Where a gripper's sliding stem leaves its shank, a ring is needed to cover the end of the guide bush and the thin neck around it. Measure from the shank's front shoulder, forwards.

- Neck: 18.23 mm js7, from 0 to 7.1 mm, bare aluminium. The bush ends flush with it.
- Stem: 14.96 mm, slides through the middle and must not touch the ring.
- A 16.5 mm shoulder on the stem comes as near as 13 mm.
- The robot's 20 mm clamp must slide over the ring.
- It carries no working load, but must stay on for good without adding width.
- Lint and handling; it is in plain sight.
- Yearly need: 600.

There is no room for a screw in a ring under 20 mm across on an 18.23 mm neck, so it is pressed on. The bore is 18.2 mm JS7, which gives 0.01 to 0.05 mm of grip. Nothing else holds it, so the bore stays free of coating and is gauged on every piece.

I turn it from 6061-T6 bar, bore and outside in one holding, and anodise the rest. The outside is 19.9 mm, 0/-0.05, and leaves a wall of about 0.85 mm. A wall so thin swells by up to 0.05 mm as it goes over the neck, and the coat adds about 0.01 mm, so the ring ends at 19.96 mm at most and the clamp slides over it. At 19.95 mm, the shank's own size before its coat, the ring could end at 20.01 mm and stop the clamp.

The bore is 7.2 mm deep, 0.1 mm more than the neck, so the ring seats on the shank's shoulder and not on the bush. A 0.8 mm lip then covers the bush. Its 15.4 mm hole clears the stem by 0.22 mm all round. At 8 mm long, the ring keeps 5 mm from the stem's shoulder.

The part in OpenSCAD (millimetres):

```openscad
// Collar.

$fn = 96;

EDGE = 0.3;  // edge break and lead-in
LEAD_IN = 0.5;
COLLAR_D = 19.9;  // 0/-0.05; coated and pressed on, it ends at 19.96 at most, for a 20 mm clamp
COLLAR_L = 8;
COLLAR_HOLE = 15.4;
COLLAR_BORE = 18.2;
COLLAR_DEPTH = 7.2;

r = COLLAR_D / 2;

// The half section (radius, z) of a round piece.
module turned(points) {
    rotate_extrude()
        polygon(points);
}

module collar() {
    turned([
        [COLLAR_BORE / 2 + EDGE, 0],
        [r, 0],
        [r, COLLAR_L - EDGE],
        [r - EDGE, COLLAR_L],
        [COLLAR_HOLE / 2 + EDGE, COLLAR_L],
        [COLLAR_HOLE / 2, COLLAR_L - EDGE],
        [COLLAR_HOLE / 2, COLLAR_DEPTH],
        [COLLAR_BORE / 2, COLLAR_DEPTH],
        [COLLAR_BORE / 2, LEAD_IN]
    ]);
}

collar();
```
